Design the turning body of a six-axis robot arm. Datum: x ahead and y aside from the vertical turning axis, z from the floor.

- Gearbox below: face z 195, spigot 236, sixteen M10 on 258.
- Shoulder axis along y at x 150, z 445. Gearbox face y -50, spigot 200, sixteen M8 on 222; motor face y 42.
- Upright motor: x -144, face z 316. Its pinion, 64 across, drives a wheel 232 across on the turning axis, z 250 to 268. Both motors: spigot 110, four M8 on 145.
- Cable tube, 70 across, on the turning axis up to z 296. Round it a bearing 80 x 100 x 10 from z 272 and a 90 mm seal above. Cables leave toward +y. Outside, they are held by two ties in upright 6 mm holes at x -147, y -85 and x -86, y -149, and by a clamp plate on two M6 at x -18 and 14, z 288, face y -156.
- Stop pin, 28 across, pivot x 188, z 282, swings ±19.5° sideways.
- The arm's buffers strike at radius 126 to 168 round the shoulder, y -119 to -79, 180° and 240° forward from upright.

Peak torques are 2,400 N m turning and 2,600 N m at the shoulder. Gear oil inside, hosing outside. One hook lifts the 272 kg robot here. 1,500 a year.

Two gearboxes and two motors must keep their places under 2,600 N m, so I want one stiff hollow body: ductile iron, sand cast on its side over two cores. One core leaves the lower oil room and the cable way above it, parted by the tube's seal. The other leaves the shoulder's oil room.

A round dish sits on the lower gearbox and a sloping column joins it to the shoulder ring, 254 mm across. Each of the sixteen shoulder screws passes on 2,600 / (16 × 0.111) = 1.5 kN, which friction under an M8 can hold.

The buffers meet a solid sector cast under the ring. The stop pin hangs in a slot 28.4 mm wide and 71 mm deep, whose mouth and far end take its load, so its screw doesn't. The cables leave through a round collar that a rubber spout can be clamped on. A lug about 22 mm thick, with a 34 mm eye, takes the hook. Faces, bores and threads are milled from five sides.

CAD program (build123d, mm):

```python
"""Frame."""

import math
from collections import namedtuple
from functools import cache
from build123d import *

def polar(r, angle, about=(0, 0)):
    return about[0] + r * math.cos(math.radians(angle)), about[1] + r * math.sin(math.radians(angle))


def circle_of(d, count, first=0, about=(0, 0)):
    return [polar(d / 2, first + 360 * k / count, about) for k in range(count)]


def three_groups(d, count, step, first, about=(0, 0)):
    """Screws in three groups, between the three cranks of a reducer."""
    return [polar(d / 2, first + 120 * g + step * (k - (count - 1) / 2), about) for g in range(3) for k in range(count)]


def box(u0, v0, u1, v1):
    return [(u0, v0), (u1, v0), (u1, v1), (u0, v1)]


def centred(w, h, at=(0, 0)):
    return box(at[0] - w / 2, at[1] - h / 2, at[0] + w / 2, at[1] + h / 2)


def moved(points, by=(0, 0), angle=0):
    c, s = polar(1, angle)
    return [(by[0] + u * c - v * s, by[1] + u * s + v * c) for u, v in points]


SHOULDER = (150, 445)  # axis 2, ahead of axis 1 and above the floor
STOCK = 3  # on the machined faces of castings
LEAD_IN = 0.5
REAM_ROOM = 0.6  # drilled hole under a reamer
PRESS = 0.03
PITCH = {3: 0.5, 4: 0.7, 5: 0.8, 6: 1, 8: 1.25, 10: 1.5, 12: 1.75}
PORT_PITCH = 1.5  # oil plugs
OIL_PLUG = 12
Stage = namedtuple("Stage", "module pinion wheel shift backlash", defaults=[0.05])
STAGE_1 = Stage(2, 30, 114, 0)


def centres(stage):
    return stage.module * (stage.pinion + stage.wheel) / 2


Reducer = namedtuple("Reducer", "rim body carrier bore case flange discs gears stage pins pin_circle pin throw eye crank_angle case_screws case_m output_screws output_m")
REDUCER_1 = Reducer(rim=280, body=236, carrier=200, bore=73, case=(10, 76), flange=(22, 47), discs=(29, 43), gears=(78, 90), stage=Stage(1.5, 62, 40, 0), pins=52, pin_circle=216, pin=7,
                    throw=1.4, eye=34, crank_angle=0, case_screws=circle_of(258, 16, 11.25), case_m=10, output_screws=three_groups(164, 4, 20, 60), output_m=12)
REDUCER_2 = Reducer(rim=240, body=200, carrier=176, bore=0, case=(10, 80), flange=(45, 70), discs=(31, 46), gears=(82, 94), stage=Stage(1.5, 15, 45, 0.3), pins=40, pin_circle=182, pin=7,
                    throw=1.5, eye=36, crank_angle=90, case_screws=circle_of(222, 16, 11.25), case_m=8, output_screws=three_groups(150, 5, 15, 90), output_m=10)
PILOT_DEPTH = 4
Motor = namedtuple("Motor", "square flange body length pilot screw_circle m shaft bearing seal nose socket socket_depth rotor stack brake plugs")
LARGE_MOTOR = Motor(square=128, flange=14, body=114, length=292, pilot=110, screw_circle=145, m=8, shaft=30, bearing=(55, 13), seal=(42, 6), nose=36, socket=16, socket_depth=30, rotor=62, stack=(45, 160), brake=(190, 230), plugs=26)


def motor_screws(motor, at=(0, 0)):
    return circle_of(motor.screw_circle, 4, 45, at)


BASE_TOP = 152
CABLE_TUBE = (70, 62)
REDUCER_1_FACE = BASE_TOP - PILOT_DEPTH
FRAME_FOOT = REDUCER_1_FACE + REDUCER_1.flange[1]
DISH = [(0, FRAME_FOOT - 10), (141, FRAME_FOOT - STOCK), (146, 232, 20), (150, 258, 14), (126, 291, 25), (0, 310)]
DISH_ROOM = [(0, 170), (115, 180), (115, 228), (128, 238, 5), (130, 258, 8), (116, 276, 8), (66, 284, 5), (60, 270), (0, 270)]
MOTOR_1_AT, MOTOR_1_FACE = (-centres(STAGE_1), 0), 316
CENTRE_BEARING, CENTRE_BEARING_AT = (80, 100, 10), 272
CENTRE_SEAL, CENTRE_SEAL_AT = (70, 90, 10), 294
COLUMN = [(-64, 270), (110, 232), (222, 262), (250, 310), (270, 440), (60, 490), (-12, 480), (-60, 440)]
COLUMN_ROOM = [(-48, 308), (62, 304), (62, 335), (22, 385), (14, 466), (-10, 464), (-46, 432)]
COLUMN_PANEL = [(-44, 318), (40, 318), (6, 400), (4, 455), (-42, 428)]
COLLAR_AT, COLLAR, COLLAR_END = (-8, 366), (84, 72), 68  # the harness leaves the column here; outside and bore
COLUMN_BOSS, COLUMN_BOSS_FACE = (-14, 440), 56
CHIN_POCKET = [(140, 290), (222, 296), (236, 335), (196, 316), (140, 310)]
LIFTING_LUG, LIFTING_EYE = [(-4, 465), (90, 465), (90, 548), (-4, 542)], (23, 515)
SHOULDER_RING = [(0, -53), (123, -53), (127, 0), (124, 56, 8), (107, 56, 4), (103, 38, 4), (0, 38)]
SHOULDER_ROOM = [(0, -53), (97, -53), (97, -24), (110, -16, 5), (110, 20, 8), (0, 20)]
MOTOR_2_FACE = 42
SHOULDER_PLUGS = [polar(86, a, SHOULDER) for a in (20, 90, 160, 270)]  # the lowest drains
PEDESTAL_PLUG, PEDESTAL_PLUG_FACE = (MOTOR_1_AT[0], 297), 70  # fills gearbox 1
STOP_LUG = [polar(r / math.cos(math.radians(30 * (angle == 210))), 90 - angle, SHOULDER) for r, angles in ((168, (180, 210, 240)), (126, (240, 210, 180))) for angle in angles]  # for the dampers of axis 2
STOP_PIN_AT, STOP_PIVOT, STOP_MOUTH = 188, 282, 252
STOP_PIN = (28, 126, 37.3)  # diameter, length below and above its pivot
STOP_TILT = 19.5  # lets axis 1 run 2.5 degrees past each end of its range
STOP_SCREW_SEAT = STOP_PIN_AT + 24
STOP_SLOT = round(2 * (STOP_PIVOT - STOP_MOUTH) * math.tan(math.radians(STOP_TILT)) + STOP_PIN[0] / math.cos(math.radians(STOP_TILT)), 1)
FRAME_TIES = [(170, 210, 222), (172, 240, 238)]  # radius, angle and height of the bundle
FRAME_CLAMP, FRAME_CLAMP_FACE = (-2, 250), -156
ARM_FACE = -120  # output face of reducer 2, at the shoulder
ARM_PARTING = -140
ARM_OUTER = -186
ARM_STEPS = [(-119, 2), (ARM_PARTING, 0), (-160, 1), (ARM_OUTER, 25)]  # level, inset
DAMPER_SEAT = ARM_STEPS[0][0]
STRAP_HOLES = [(-34, 0), (34, 0)]
CLAMP_HOLES = [(38, -16), (38, 16)]
TIE_STUD = 6


def across(axis, level):
    """The sketch plane across an axis: (y, z) across X, (x, z) across Y, (x, y) across Z."""
    return {"X": Plane.YZ.offset(level), "Y": Plane.XZ.offset(-level), "Z": Plane.XY.offset(level)}[axis]


def spot(axis, at, level, way=1):
    """A place whose z points along the axis (way 1) or against it."""
    plane = across(axis, level)
    return Location(Plane(plane.from_local_coords(at), plane.x_dir, getattr(Axis, axis).direction * way))


def outline(points, radius=0):
    """A polygon with round corners: one radius, a list of them, or a third number in a point."""
    radii = radius if isinstance(radius, list) else [p[2] if len(p) > 2 else radius for p in points]
    corners, edges = [], []
    for k, r in enumerate(radii):
        before, here, after = (Vector(*points[(k + i) % len(points)][:2]) for i in (-1, 0, 1))
        a, b = (before - here).normalized(), (after - here).normalized()
        half = math.radians(a.get_angle(b)) / 2
        corners.append((here + a * (r / math.tan(half)), here + (a + b).normalized() * (r / math.sin(half) - r), here + b * (r / math.tan(half))) if r else (here,))
    for corner, following in zip(corners, corners[1:] + corners[:1]):
        if len(corner) > 1:
            edges.append(Edge.make_three_point_arc(*corner))
        edges.append(Edge.make_line(corner[-1], following[0]))
    return Face(Wire(edges))


def winding(points):
    return math.copysign(1, sum(a[0] * b[1] - b[0] * a[1] for a, b in zip(points, points[1:] + points[:1])))


def inset(points, by):
    """The polygon with its sides moved inward, all alike or each by its own amount."""
    lines = []
    for a, b, t in zip(points, points[1:] + points[:1], by if isinstance(by, list) else [by] * len(points)):
        n = Vector(a[1] - b[1], b[0] - a[0]).normalized() * winding(points)
        lines.append((n.X, n.Y, n.X * a[0] + n.Y * a[1] + t))
    return [((c * e - b * f) / (a * e - b * d), (a * f - c * d) / (a * e - b * d)) for (a, b, c), (d, e, f) in zip(lines[-1:] + lines, lines)]


def belted(circles):
    """Circles, each (centre, radius) and in counterclockwise order, with their tangents."""
    pairs = list(zip(circles, circles[1:] + circles[:1]))
    normals = [math.degrees(math.atan2(b[1] - a[1], b[0] - a[0]) - math.acos((ra - rb) / math.dist(a, b))) for (a, ra), (b, rb) in pairs]
    edges = []
    for k, ((a, ra), (b, rb)) in enumerate(pairs):
        wrap = (normals[k] - normals[k - 1]) % 360
        edges += [Edge.make_three_point_arc(*(polar(ra, normals[k] - wrap * t, a) for t in (1, 0.5, 0))), Edge.make_line(polar(ra, normals[k], a), polar(rb, normals[k], b))]
    return Face(Wire(edges))


def flank(a, b):
    """The face between two edges: a plane between lines, a cone between arcs about one axis."""
    if a.geom_type == GeomType.LINE and (a % 0 - b % 0).length < 1e-9:
        return Face(Wire.make_polygon([a @ 0, a @ 1, b @ 1, b @ 0]))
    if a.geom_type == GeomType.CIRCLE and (a.arc_center - b.arc_center).cross(a.normal()).length + (a % 0 - b % 0).length < 1e-7:
        return Face.revolve(Edge.make_line(a @ 0, b @ 0), math.degrees(a.length / a.radius), Axis(a.arc_center, (a @ 0 - a.arc_center).cross(a % 0)))
    return Face.make_surface_from_curves(a, b)


def lofted(axis, layers, mode=Mode.ADD):
    """Straight flanks between sketches, each (level, sketch)."""
    faces = [across(axis, level) * face for level, face in layers]
    sides = [flank(a, b) for low, high in zip(faces, faces[1:]) for a, b in zip(low.edges(), high.edges())]
    add(Solid(Shell([faces[0], *sides, faces[-1]])).fix(), mode=mode)


def drafted(axis, points, radius, steps, mode=Mode.ADD):
    """A pad or pocket with sloping sides; each step is (level, inset)."""
    even = not any(isinstance(by, list) for _, by in steps) and not isinstance(radius, list)
    turns = [winding([points[k - 1], p, points[(k + 1) % len(points)]]) * winding(points) for k, p in enumerate(points)]
    if even and max(abs(by - steps[0][1]) for _, by in steps) < radius:
        lofted(axis, [(level, outline(inset(points, by), [radius - turn * (by - steps[0][1]) for turn in turns])) for level, by in steps], mode)
    else:
        lofted(axis, [(level, outline(inset(points, by), radius)) for level, by in steps], mode)


def turned(profile, axis="Z", at=(0, 0), mode=Mode.ADD):
    """Revolves (radius, level) points about an axis."""
    place = spot(axis, at, 0)
    revolve(place * (Plane.XZ * outline(profile)), place.z_axis, mode=mode)


def rounds(axis, places, d, start, end, mode=Mode.ADD):
    with Locations(*[spot(axis, at, (start + end) / 2) for at in places]):
        Cylinder(d / 2, abs(end - start), mode=mode)


def holes(axis, places, d, start, end):
    rounds(axis, places, d, start, end, Mode.SUBTRACT)


def bosses(axis, places, d, foot, top, draft=6, mode=Mode.ADD):
    """Cast bosses, d across at the top."""
    high = abs(top - foot)
    with Locations(*[spot(axis, at, (foot + top) / 2, math.copysign(1, top - foot)) for at in places]):
        Cone(d / 2 + high * math.tan(math.radians(draft)), d / 2, high, mode=mode)


def rim_at(part, axis, *levels):
    """The edges that lie flat at these levels."""
    k = "XYZ".index(axis)
    return [e for e in part.edges() if any(all(abs(tuple(e @ t)[k] - level) < 0.001 for t in (0, 0.4, 1)) for level in levels)]


def blend(part, radius):
    """Rounds the line along which the last feature meets the rest."""
    fillet(part.edges(Select.NEW), radius)


Cut = namedtuple("Cut", "kind axis at size top floor cored island", defaults=(0, 0))


def pitch_of(cut):
    return PITCH[cut.size] if cut.kind == "tap" else PORT_PITCH


def swept_by(cut):
    """The metal that a machined feature takes away."""
    deep, way = abs(cut.top - cut.floor), math.copysign(1, cut.top - cut.floor)
    if cut.kind in ("face", "pocket"):
        faces = [outline(cut.at)] if cut.kind == "face" else [outline(centred(*cut.size[:2], at), cut.size[2]) for at in cut.at]
        return [Solid.extrude(across(cut.axis, cut.floor) * face, getattr(Axis, cut.axis).direction * way * deep) for face in faces]
    r, inner = cut.size / 2, cut.island / 2
    profile = [(inner, 0), (r, 0), (r, -deep), (inner, -deep)]
    if cut.kind in ("seat", "ream"):
        profile[1:2] = [(r + LEAD_IN, 0), (r, -LEAD_IN)]
    if cut.kind == "ream":
        profile[4:] = [(r - 0.1, -deep), (r - 0.1, -deep - REAM_ROOM), (0, -deep - REAM_ROOM)]
    if cut.kind in ("tap", "port"):
        core, end = r - pitch_of(cut) / 2, -deep - 2 * pitch_of(cut)
        profile[3:] = [(core, -deep), (core, end), (0, end)]
    tool = Solid.revolve(Plane.XZ * outline(profile), 360, Axis.Z)
    return [spot(cut.axis, at, cut.top, way) * tool for at in cut.at]


def machined(cuts):
    add([tool for cut in cuts for tool in swept_by(cut)], mode=Mode.SUBTRACT)


def clamp_holes(at, turn):
    return moved(CLAMP_HOLES, at, turn)


CENTRE = [(0, 0)]


@cache
def frame_skin():
    with BuildPart() as column:
        drafted("Y", COLUMN, 26, [(-48, 2), (0, 0), (48, 2)])
        fillet(rim_at(column, "Y", -48, 48), 12)
        drafted("Y", COLUMN_PANEL, 10, [(-49, -2), (-44, 4)], Mode.SUBTRACT)
        drafted("Y", CHIN_POCKET, 4, [(49, -1), (34, 1)], Mode.SUBTRACT)
        holes("Y", [SHOULDER], 230, -60, 60)
    with BuildPart() as pedestal:
        x, half = MOTOR_1_AT[0], LARGE_MOTOR.square / 2 + 3
        drafted("Y", box(x - half - 1, 282, x + half + 1, MOTOR_1_FACE + STOCK + 1), 6, [(-half, 1.5), (0, 0), (half, 1.5)])
        fillet(rim_at(pedestal, "Y", -half, half), 5)
        drafted("Y", box(x - half + 2, 256, x - 40, 296), 8, [(3 - half, 1.5), (0, 0), (half - 3, 1.5)])
        turned([(0, 230), (47, 234, 10), (52, 290), (0, 290)], "Z", MOTOR_1_AT)
    with BuildPart() as frame:
        turned(DISH)
        add(column.part)
        blend(frame, 6)
        add(pedestal.part)
        drafted("Y", LIFTING_LUG, 20, [(-11, 1), (0, 0), (11, 1)])
        turned([(0, -12), (20, -12), (17, 0), (20, 12), (0, 12)], "Y", LIFTING_EYE, Mode.SUBTRACT)
        turned(SHOULDER_RING, "Y", SHOULDER)
        drafted("Y", centred(54, 26, polar(126, 90, SHOULDER)), 5, [(-24, 1), (0, 0), (53, 2)])  # block for the zero mark
        drafted("Y", centred(LARGE_MOTOR.square + 4, LARGE_MOTOR.square + 4, SHOULDER), 16, [(36, -1), (MOTOR_2_FACE + STOCK, 0)])
        bosses("Y", SHOULDER_PLUGS, 22, 36, MOTOR_2_FACE + STOCK)
        bosses("Y", [COLUMN_BOSS], 26, 40, COLUMN_BOSS_FACE)
        bosses("Y", [COLLAR_AT], COLLAR[0], 40, COLLAR_END, 1.5)
        bosses("Y", [PEDESTAL_PLUG], 24, 60, PEDESTAL_PLUG_FACE + STOCK)
        drafted("Y", STOP_LUG, [5, 140, 5, 5, 110, 5], [(-30, -1), (DAMPER_SEAT + 7, 0.6)])
        drafted("Y", box(STOP_PIN_AT - 30, STOP_MOUTH - STOCK - 1, STOP_PIN_AT + 30, 290), 5, [(-42, 1), (0, 0), (42, 1)])
        lofted("Y", [(y, belted([(at, r) for at in clamp_holes(FRAME_CLAMP, 90)])) for y, r in ((-44, 13), (FRAME_CLAMP_FACE - 2, 9))])
        for r, angle, z in FRAME_TIES:
            x, y = polar(r, angle)
            drafted("Y", centred(20, 10, (x, z + 29)), 3, [(-25, -1.5), (y - 8, 1)])
    return frame.part


@cache
def frame_rooms():
    """The oil room of axis 1 with the cable way above it, and the oil room of axis 2."""
    with BuildPart() as lower:
        turned(DISH_ROOM)
        turned([(0, 243), (37, 243, 5), (39, 296), (46, 304), (46, MOTOR_1_FACE + 10), (0, MOTOR_1_FACE + 10)], "Z", MOTOR_1_AT)
        rounds("Z", CENTRE, 66, 260, 320)
        drafted("Y", COLUMN_ROOM, 8, [(-35, 1), (0, 0), (37, 1)])
        rounds("Y", [COLLAR_AT], COLLAR[1], 30, COLLAR_END)
    with BuildPart() as upper:
        turned(SHOULDER_ROOM, "Y", SHOULDER)
        rounds("Y", [SHOULDER], 92, 0, MOTOR_2_FACE + STOCK)
    return lower.part, upper.part


REDUCER_2_SEAT = ARM_FACE + REDUCER_2.flange[1]
FRAME_CUTS = [
    Cut("face", "Z", centred(300, 300), 0, FRAME_FOOT - 6, FRAME_FOOT),
    Cut("seat", "Z", CENTRE, REDUCER_1.body, FRAME_FOOT, 234, cored=226),
    Cut("mill", "Z", CENTRE, 128, CENTRE_BEARING_AT - STOCK, CENTRE_BEARING_AT, cored=62),
    Cut("seat", "Z", CENTRE, CENTRE_BEARING[1] - PRESS, CENTRE_BEARING_AT, CENTRE_BEARING_AT + CENTRE_BEARING[2], cored=62),
    Cut("seat", "Z", CENTRE, CENTRE_SEAL[1], CENTRE_BEARING_AT + CENTRE_BEARING[2], CENTRE_SEAL_AT, cored=62),
    Cut("mill", "Z", CENTRE, CABLE_TUBE[0] + 2, CENTRE_SEAL_AT, CENTRE_SEAL_AT + 6, cored=62),
    Cut("tap", "Z", REDUCER_1.case_screws, 10, FRAME_FOOT, FRAME_FOOT + 19),
    *(Cut("drill", "Z", [polar(r, angle)], TIE_STUD, z + 23, z + 35) for r, angle, z in FRAME_TIES),
    Cut("pocket", "Z", [(STOP_PIN_AT, 0)], (64, 108, 11), STOP_MOUTH - 9, STOP_MOUTH),
    Cut("pocket", "Z", [(STOP_PIN_AT, 0)], (STOP_PIN[0] + 0.4, STOP_SLOT, 11), STOP_MOUTH, STOP_PIVOT + 41),
    Cut("pocket", "Z", [polar(10, 180, MOTOR_1_AT)], (LARGE_MOTOR.square + 21, 160, 11), MOTOR_1_FACE + 5, MOTOR_1_FACE),
    Cut("seat", "Z", [MOTOR_1_AT], LARGE_MOTOR.pilot, MOTOR_1_FACE, MOTOR_1_FACE - 5, cored=88),
    Cut("tap", "Z", motor_screws(LARGE_MOTOR, MOTOR_1_AT), 8, MOTOR_1_FACE, MOTOR_1_FACE - 14),
    Cut("mill", "Y", [SHOULDER], 248, REDUCER_2_SEAT - STOCK - 1, REDUCER_2_SEAT, cored=190),
    Cut("seat", "Y", [SHOULDER], REDUCER_2.body, REDUCER_2_SEAT, REDUCER_2_SEAT + 12, cored=190),
    Cut("tap", "Y", moved(REDUCER_2.case_screws, SHOULDER), 8, REDUCER_2_SEAT, REDUCER_2_SEAT + 18),
    Cut("spot", "Y", clamp_holes(FRAME_CLAMP, 90), 40, FRAME_CLAMP_FACE - STOCK, FRAME_CLAMP_FACE),
    Cut("spot", "Y", moved(STRAP_HOLES[1:], FRAME_CLAMP, 90), 8, FRAME_CLAMP_FACE, FRAME_CLAMP_FACE + 3),
    Cut("tap", "Y", clamp_holes(FRAME_CLAMP, 90), 6, FRAME_CLAMP_FACE, FRAME_CLAMP_FACE + 12),
    Cut("mill", "Y", [SHOULDER], 200, MOTOR_2_FACE + STOCK + 1, MOTOR_2_FACE, cored=88),
    Cut("seat", "Y", [SHOULDER], LARGE_MOTOR.pilot, MOTOR_2_FACE, MOTOR_2_FACE - 5, cored=88),
    Cut("tap", "Y", motor_screws(LARGE_MOTOR, SHOULDER), 8, MOTOR_2_FACE, MOTOR_2_FACE - 14),
    Cut("port", "Y", SHOULDER_PLUGS, OIL_PLUG, MOTOR_2_FACE, MOTOR_2_FACE - 25),
    Cut("spot", "Y", [PEDESTAL_PLUG], 28, PEDESTAL_PLUG_FACE + STOCK + 1, PEDESTAL_PLUG_FACE),
    Cut("port", "Y", [PEDESTAL_PLUG], OIL_PLUG, PEDESTAL_PLUG_FACE, 38),
    Cut("tap", "Y", [COLUMN_BOSS], 8, COLUMN_BOSS_FACE, COLUMN_BOSS_FACE - 12),
    Cut("spot", "X", [(0, STOP_PIVOT)], 18, STOP_PIN_AT + 54, STOP_SCREW_SEAT),
    Cut("drill", "X", [(0, STOP_PIVOT)], 10.5, STOP_SCREW_SEAT, STOP_PIN_AT),
    Cut("tap", "X", [(0, STOP_PIVOT)], 10, STOP_PIN_AT - STOP_PIN[0] / 2, STOP_PIN_AT - 29),
]

with BuildPart() as frame:
    add(frame_skin())
    add(frame_rooms(), mode=Mode.SUBTRACT)
    machined(FRAME_CUTS)

result = frame.part
```
